This cover closes the left side of a hospital cart's cabinet, 540 mm long, and has to come off for service while the cabinet's lid stays on. Measured from its lower edge and the cart's middle, M4 threads wait in the posts of a welded frame 249.5 mm fore and aft, at heights of 158.5, 318.5 and 478.5 mm; the lid begins at 618 mm, but over the front, from 168 mm forward of the middle, it hangs down to 548. The steel base plate stands out past the posts' outer face by 18.5 mm along most of the side and by 82.5 mm at an ear over the rear caster, 212 to 252 mm behind the middle, toward which it widens from 130 mm behind the middle; all of it is up to 18 mm high. It is knocked by feet and beds and wiped with disinfectant, and 150 are needed a year.

At 150 a year a cover this long doesn't pay for an injection tool, so I vacuum-form it from 3 mm flame-retardant ABS, which leaves a wall of about 2.5 mm on the face. The shape has to leave the tool in one direction. The face is flat, with a 14 mm return at the ends drafted by 3 degrees, and everything that stands out is a sloped hump. A skirt 27 mm proud clears the plate's edge. Over the caster it grows into a fender 85 mm proud, whose inside passes the ear with 2.5 mm to spare. The sheet over the fender stretches to about twice its area, so the wall there comes out near 1.5 mm, and less at the corners, not the 2.5 mm drawn; that is too thin where beds hit. Before the cover is made, the fender must be backed inside with flame-retardant glass-fibre laminate, up to 2.5 mm in all. Formed in a hollow tool, it loses its thickness on the inside, so the backed fender still clears the ear by 2.5 mm. The front top corner is routed away, 1.5 mm clear of the lid, so the cover pulls straight off sideways. Six 5.5 mm holes let the M4 screws find their threads in a welded frame.

The model, in CadQuery:

```python
"""Left side cover."""

import math
import cadquery as cq

SIDES = (-1, 1)
CLEAR = {3: 3.4, 4: 4.5, 6: 6.6, 8: 9}
WALL = 2.5
DRAFT = 3
RUN_OUT = 10


def slope(degrees):
    return math.tan(math.radians(degrees))


def mirrored(points):
    return [(s * x, y) for x, y in points for s in SIDES]


CASTER_H = 150
PLATE_T = 20
PLATE_TOP = CASTER_H + PLATE_T
POST = 25
FRAME_END = 262
POST_Y = FRAME_END - POST / 2
FOOT_T = 8
DECK_Z = 763
POST_LOW = PLATE_TOP + FOOT_T
POST_MID = (POST_LOW + DECK_Z) / 2
SIDE_HOLES = (-160, 0, 160)
CAB_END = 270
CAB_LOW = 152
CAB_SEAM = 770
SIDE_RETURN, SIDE_EDGE = 14, 8
SKIRT_OUT, SKIRT_END, SKIRT_CROWN_END, SKIRT_TOP, SKIRT_CROWN_TOP = 27, 260, 222, 286, 270
FENDER_OUT, FENDER_FOOT, FENDER_CROWN, FENDER_TOP, FENDER_CROWN_TOP = 85, (70, 261), (200, 256), 250, 205  # over a rear caster
LID_REAR = -168
LID_LOW = 700
LID_SEAM = 1.5
SEAM = 0.4


def block(x, y, z):
    return cq.Workplane("XY", origin=(x[0], y[0], z[0])).box(x[1] - x[0], y[1] - y[0], z[1] - z[0], centered=False)


def rounded_plate(x, y, radius, z=0):
    plate = cq.Sketch().rect(x[1] - x[0], y[1] - y[0]).vertices().fillet(radius)
    return plate.moved(cq.Location(cq.Vector(sum(x) / 2, sum(y) / 2, z)))


def mound(foot, crown, z, corner, edge, inset):
    """A drafted hump with a rounded crown; foot and crown are (x0, x1, y0, y1). Every face lies inset below the outside."""
    levels = []
    for level in (z[0], z[1] - inset):
        share = (level - z[0]) / (z[1] - z[0])
        x0, x1, y0, y1 = (a + (b - a) * share + way * inset * math.hypot(1, (b - a) / (z[1] - z[0])) for a, b, way in zip(foot, crown, (1, -1, 1, -1)))
        levels.append(rounded_plate((x0, x1), (y0, y1), corner - inset, level))
    return cq.Workplane("XY").placeSketch(*levels).loft(ruled=True).faces(">Z").edges().fillet(edge - inset)


def drafted(box, height, degrees=DRAFT):
    return [v + way * height * slope(degrees) for v, way in zip(box, (1, -1, 1, -1))]


SIDE_SCREWS = mirrored([(POST_Y, POST_MID + z - CAB_LOW) for z in SIDE_HOLES])


def side_form(inset, side):
    """x runs along the cart, y up from the cover's lower edge, z outward from its face. The rear lies toward side."""
    depth = SIDE_RETURN + 2 * RUN_OUT
    foot = drafted((-CAB_END, CAB_END, -40, CAB_SEAM - CAB_LOW + 25), -2 * RUN_OUT)
    fender_foot, fender_crown = (sorted(side * x for x in ends) for ends in (FENDER_FOOT, FENDER_CROWN))
    return (
        mound(foot, drafted(foot, depth), (-depth, 0), 14, SIDE_EDGE, inset)
        .union(mound((-SKIRT_END, SKIRT_END, -29, SKIRT_TOP - CAB_LOW), (-SKIRT_CROWN_END, SKIRT_CROWN_END, -27, SKIRT_CROWN_TOP - CAB_LOW), (-4, SKIRT_OUT), 22, 9, inset))
        .union(mound((*fender_foot, -32, FENDER_TOP - CAB_LOW), (*fender_crown, -26, FENDER_CROWN_TOP - CAB_LOW), (-6, FENDER_OUT), 20, 9, inset))
    )


def band_notch(side):
    """The cover stops short of the lid's front, which hangs lower, so that it comes off with the lid in place."""
    return rounded_plate(sorted(side * y for y in (LID_REAR + LID_SEAM, -CAB_END - RUN_OUT)), (LID_LOW - CAB_LOW - LID_SEAM, CAB_SEAM - CAB_LOW + RUN_OUT), 4)


side = -1

notch = cq.Workplane("XY").placeSketch(band_notch(side)).extrude(-SIDE_RETURN)
screw_holes = cq.Workplane("XY").pushPoints(SIDE_SCREWS).circle((CLEAR[4] + 1) / 2).extrude(-WALL)

result = (
    side_form(0, side)
    .intersect(block((-300, 300), (0, CAB_SEAM - CAB_LOW - SEAM), (-SIDE_RETURN, 100)))
    .cut(side_form(WALL, side))
    .cut(notch)
    .cut(screw_holes)
)
```
